- Ties the upper end of a thin plastic half-shell to a robot's metal column. One in front, one behind, the same part.
- Datum: robot axis and the level of the fixing screws.
- The column's face lies 80 mm from the axis, with M5 slot nuts 65 mm to each side of the middle.
- The shell is round there, 138.8 mm inside radius and 3 mm thick, with a 10 mm hole in line with each nut for screw and key. No other fixing of this part may show on its outside.
- In the middle, at screw level, the rear rib takes an M3 heat-set insert and the front one a magnet of 4 × 6 mm. Both need a 4 mm hole.
- Free height: 10 mm above screw level, 14 mm below.
- Load: a 75 N push on the shell.
- 200 a year.

The shell needs a broad bond and the column two firm feet, so the rib is an arc with two legs. The arc follows the shell with 0.1 mm for adhesive and is 8.9 mm thick, deep enough for the insert or the magnet in one plain 4 mm hole. That lets the same piece serve front and rear.

Each leg is 16 mm square and runs straight to the column's face. A 10 mm counterbore comes in from the shell's side and stops 6 mm short of the column; the M5 head seats there, and 3 mm of wall remain round it. A push square to the column then goes down the legs as compression. At the middle of the shell it also bends the arc between them: 75 N × 130 mm / 4 = 2440 N mm, on a section of 12 × 8.9 mm beside the 4 mm hole, gives 15 MPa without any help from the shell, about half of what printed ABS bears. A push from the side bends the legs, at under 4 MPa.

It is printed in ABS, which bonds well to an ABS shell. At 16 mm high it stays within the free height on both sides.

CAD program (build123d, mm):

```python
"""Upper rib, as it stands at the rear. The origin is on the robot's axis at floor level: the fixing screws lie at z = 638, the shell towards -x."""

import functools
import math
from build123d import *

ADD, CUT, KEEP = Mode.ADD, Mode.SUBTRACT, Mode.INTERSECT
CLEAR = {3: 3.4, 4: 4.5, 5: 5.5, 6: 6.6, 8: 9.0}


def sin(a):
    return math.sin(math.radians(a))


def cos(a):
    return math.cos(math.radians(a))


def tan(a):
    return math.tan(math.radians(a))


WALL = 3
BOND = 0.1
BASE_R = 280
BELL_TURNS_Z = 150
BELL = [(140, 36), (50, 0), (380, -22), (700, -14), (80, 0), (700, -19)]  # upward: (radius, turn inward) or (length, 0)
SLOT_Z, SLOT_H, SLOT_R = 262, 26, 198
HATCH_SCREW_Z = 638
RIB_H = 16
RIB_HIGH_Z = 638
POST, POST_AT = 30, 65
COLUMN = POST_AT + POST / 2


def rod(d, a, b, at=((0, 0),), on=Plane.XY, mode=ADD):
    """Round bosses or holes from a to b along the plane's normal."""
    with BuildSketch(on.offset(a)) as s:
        with Locations(*at):
            Circle(d / 2)
    extrude(s.sketch, b - a, dir=on.z_dir, mode=mode)


def pad(w, h, a, b, at=((0, 0),), r=0, on=Plane.XY, mode=ADD):
    """Rectangular pads or pockets from a to b along the plane's normal."""
    with BuildSketch(on.offset(a)) as s:
        with Locations(*at):
            if 2 * r >= min(w, h):
                SlotOverall(max(w, h), min(w, h), rotation=90 * (h > w))
            elif r:
                RectangleRounded(w, h, r)
            else:
                Rectangle(w, h)
    extrude(s.sketch, b - a, dir=on.z_dir, mode=mode)


def bell_runs(off):
    r, z, a, runs = BASE_R + off, BELL_TURNS_Z, 0, []
    for size, turn in BELL:
        radius = math.copysign(size, turn) + off if turn else 0
        end = (r + radius * (cos(a + turn) - cos(a)), z + radius * (sin(a + turn) - sin(a))) if turn else (r - size * sin(a), z + size * cos(a))
        runs.append(((r, z), end, radius, a))
        (r, z), a = end, a + turn
    return runs


def wall_plane(r, z, lean, angle):
    """On a round wall that leans in by lean: x level, y upward, z outward."""
    return Plane((r * cos(angle), r * sin(angle), z), x_dir=(-sin(angle), cos(angle), 0), z_dir=(cos(lean) * cos(angle), cos(lean) * sin(angle), sin(lean)))


def on_bell(side, z, facing=180):
    (r, z0), _, radius, a = next(run for run in bell_runs(0) if run[1][1] >= z)
    lean = math.degrees(math.asin(sin(a) + (z - z0) / radius)) if radius else a
    r += radius * (cos(lean) - cos(a)) if radius else -(z - z0) * tan(a)
    return wall_plane(r, z, lean, facing + math.degrees(math.asin(side / r)))


@functools.cache
def bell_face(off, slot=False):
    runs = bell_runs(off)
    with BuildSketch() as s:
        with BuildLine():
            for start, end, radius, _ in runs:
                RadiusArc(start, end, -radius) if radius else Line(start, end)
            Polyline(end, (0, end[1]), (0, 0), (BASE_R + off, 0), runs[0][0])
        make_face()
        if slot:
            r, low, high = SLOT_R + off, SLOT_Z + off, SLOT_Z + SLOT_H - off
            Polygon((r, low + 2), (r + 100, low - 5), (r + 100, high + 6), (r, high - 1), align=None, mode=CUT)
            fillet([v for v in s.vertices() if low - 8 < v.Y < high + 8 and v.X > r + 1], 4.5 + off)
            fillet([v for v in s.vertices() if abs(v.X - r) < 0.01], 3 - off)
    return s.sketch


def bell(outer, inner, z0, z1, start=-90, arc=180, slot=False):
    """The layer between two offsets of the skin; solid to the axis if inner is None."""
    with BuildPart() as p:
        with BuildSketch(Plane.XZ.rotated((0, 0, start))):
            add(bell_face(outer, slot))
            if inner is not None:
                add(bell_face(inner, slot), mode=CUT)
            with Locations((0, (z0 + z1) / 2)):
                Rectangle(3 * BASE_R, z1 - z0, mode=KEEP)
        revolve(axis=Axis.Z, revolution_arc=arc)
    return p.part


def window(size, way, r=8, mode=CUT):
    pad(size[0], size[1], 0, way * BASE_R, [(0, size[2])], r, Plane.YZ, mode)


HATCH_SCREW = on_bell(0, HATCH_SCREW_Z)


def rib_legs(z, off):
    """Two legs from the skin to the column's posts; leg_holes counterbores them for M5."""
    with BuildPart() as p:
        pad(RIB_H, RIB_H, -COLUMN, -BASE_R, [(-POST_AT, z), (POST_AT, z)], on=Plane.YZ)
        add(bell(off, None, z - RIB_H, z + RIB_H, 90), mode=KEEP)
    return p.part


def leg_holes(z):
    at = [(-POST_AT, z), (POST_AT, z)]
    rod(CLEAR[5], 0, -BASE_R, at, Plane.YZ, CUT)
    rod(10, -COLUMN - 6, -BASE_R, at, Plane.YZ, CUT)


z = RIB_HIGH_Z
inserts = [HATCH_SCREW]

with BuildPart() as p:
    add(bell(-WALL - BOND, -WALL - 9, z - RIB_H / 2, z + RIB_H / 2, 120, 120))
    window((2 * POST_AT + RIB_H, 2 * RIB_H, z), -1, 0, KEEP)
    add(rib_legs(z, -WALL - 4))
    leg_holes(z)
    for on in inserts:
        rod(4, -15, 0, on=on, mode=CUT)

result = p.part
```
